This box keeps the main power switch of an underwater robot dry. It hangs with its mouth down, closed by a flat metal lid that also carries it.

- The switch is 36 x 32 mm. With its clamps it is 35 mm high, and it gives off 2.6 W.
- Four stiff 6 mm leads enter its clamps in a straight line, two from the rear and two from the front, 13 mm to each side of the middle and 26 mm from its base. The clamp screws face away from the base and must be reached with the lid off.
- Other fittings: a signal lead at the rear and, as seen from the front, a charging socket and relief valve on the right, and a hand-turned stop switch on the left.
- All are M10 x 1, need 6.5 mm of wall, and sit 22 mm apart or more.
- Pressure 0.1 MPa in use, 0.15 MPa in test.
- Make 5 a year.

Eight fittings have to go into a small box, each on a thick seat, so it is printed in PA12. Rim, groove and seats are milled and the outside is painted.

The switch is bonded to the roof, which passes heat to the water and turns the clamp screws toward the mouth. With a 3 mm roof the lead axes come 29 mm down, and the four heavy fittings sit there. The signal lead goes between and above its pair at 11 mm, which keeps 22 mm between centres. Holes for the valve, socket and stop switch have flats, so a hand can't turn the fittings.

The outside is 62 x 66 x 44 mm. A rim only 6.5 mm wide keeps the mouth at 49 x 53 mm. Its corners have a 12 mm radius, which leaves room outside the O-ring for four inserts. Walls are 3 mm; the roof sees about 12 MPa at depth and 18 in the test. A small seam, 2 mm wide, runs down the left side.

The model, in CadQuery:

```python
"""Power box, drawn mouth up: z = 0 is the outside of its roof, y points to the front, and x, once the box hangs mouth down, to the right as seen from the front."""

import cadquery as cq

BOTH = (-1, 1)
X, Y, Z = cq.Vector(1, 0, 0), cq.Vector(0, 1, 0), cq.Vector(0, 0, 1)
INSERT_L = {3: 6, 4: 8}  # heat-set inserts, in holes 1 mm over the thread
BOX_WALL = 3
BOX_RIM_H = 10
BOX_R = 1.5
NARROW_RIM = 6.5
RIM_SCREW = 4.5
GROOVE_W = 2.7
GROOVE_DEPTH = 1.5
GROOVE_LAND = 1.2
PORT_HOLE = 10.3
PORT_SHANK = 12
PORT_L = 6.5
PORT_HEAD = 16
PORT_NUT = (14, 3)
PORT_FLATS, PORT_FLAT_PLAY = 8.8, 0.1  # across the shank of each socket, switch and valve, and in its hole
PORT_SPACING = 22  # at the least, which leaves a spanner's jaw 7 mm
POWER = (62, 66, 44)
POWER_MOUTH_R = 12
POWER_PORT = (13, 29)  # the heavy leads: to each side, and down from the top
POWER_HIGH_PORT = 11  # the switch lead at the rear and the valve on the right, over the charging socket
POWER_SEAM = (-7, 2, 22)  # the resin seam on its left side: where, how wide, how long
KNOB_AT = (0, 32.5)


def mouth_of(size, rim, r):
    return size[0] - 2 * rim, size[1] - 2 * rim, r


def grown(shape, by):
    """Width, length and corner radius of a rounded rectangle, so much further out."""
    return shape[0] + 2 * by, shape[1] + 2 * by, shape[2] + by


POWER_MOUTH = mouth_of(POWER, NARROW_RIM, POWER_MOUTH_R)


def rounded_block(shape, z, height):
    """A rounded rectangle, extruded from z."""
    w, d, r = shape
    return cq.Workplane("XY", origin=(0, 0, z)).rect(w, d).extrude(height).edges("|Z").fillet(r)


def seal_groove(mouth, top):
    outside = rounded_block(grown(mouth, GROOVE_LAND + GROOVE_W), top, -GROOVE_DEPTH)
    return outside.cut(rounded_block(grown(mouth, GROOVE_LAND), top, -GROOVE_DEPTH))


def port(point, way, piece="Signal penetrator"):
    """A fitting in a wall: its place on the outside, its way out."""
    return cq.Vector(*point), way, piece


def is_twisted(piece):
    """A hand turns a sleeve, knob or cap on these fittings, so flats hold them in the wall."""
    return piece.endswith(("socket", "switch", "valve"))


def toward(point, way):
    """A workplane at the point, with its normal along way and its x upright."""
    return cq.Workplane(cq.Plane(origin=point, xDir=Z, normal=way))


def port_hole(point, way, piece):
    hole = toward(point, way).circle(PORT_HOLE / 2).extrude(-PORT_L)
    if is_twisted(piece):
        hole = hole.intersect(toward(point, way).rect(PORT_FLATS + PORT_FLAT_PLAY, PORT_HEAD).extrude(-PORT_L))
    return hole


def ports(body, entries):
    """A pad, a hole and room for the nut of each fitting."""
    for point, way, _ in entries:
        body = body.union(toward(point, way).circle((PORT_HEAD + 1) / 2).extrude(-PORT_L))
    for point, way, piece in entries:
        body = body.cut(port_hole(point, way, piece))
        nut_room = toward(point - way * PORT_L, way).circle((PORT_NUT[0] + 1) / 2).extrude(PORT_L - PORT_SHANK)
        body = body.cut(nut_room)
    return body


def open_box(size, mouth, wall=BOX_WALL, floor=BOX_WALL):
    """Walls, floor and the rim that takes the O-ring and the lid's inserts."""
    w, d, h = size
    cavity = (
        cq.Workplane("XY", origin=(0, 0, floor))
        .rect(w - 2 * wall, d - 2 * wall)
        .extrude(h - BOX_RIM_H - floor)
    )
    insert_holes = (
        cq.Workplane("XY", origin=(0, 0, h))
        .rarray(w - 2 * RIM_SCREW, d - 2 * RIM_SCREW, 2, 2)
        .circle((3 + 1) / 2)
        .extrude(-(INSERT_L[3] + 2))
    )
    return (
        rounded_block((w, d, BOX_R), 0, h)
        .cut(cavity)
        .cut(rounded_block(mouth, h, -BOX_RIM_H))
        .cut(seal_groove(mouth, h))
        .cut(insert_holes)
    )


POWER_PORTS = {
    "switch": port((0, -POWER[1] / 2, POWER_HIGH_PORT), -Y),
    "relief": port((POWER[0] / 2, 0, POWER_HIGH_PORT), X, "Relief valve"),
    "charge": port((POWER[0] / 2, 0, POWER_HIGH_PORT + PORT_SPACING), X, "Charge socket"),
    "knob": port((-POWER[0] / 2, *KNOB_AT), -X, "Stop switch")}
MAIN_PORTS = {f"{pole} {end}": port((s * POWER_PORT[0], e * POWER[1] / 2, POWER_PORT[1]), Y * e, "Power penetrator")
              for pole, s in zip(("minus", "plus"), BOTH) for end, e in zip(("in", "out"), BOTH)}

seam = (
    cq.Workplane("XY", origin=(POWER_SEAM[1] / 4 - POWER[0] / 2, POWER_SEAM[0], 0))
    .circle(POWER_SEAM[1] / 2)
    .extrude(POWER_SEAM[2])
)
box = open_box(POWER, POWER_MOUTH).union(seam)
box = ports(box, [*POWER_PORTS.values(), *MAIN_PORTS.values()])

result = box
```
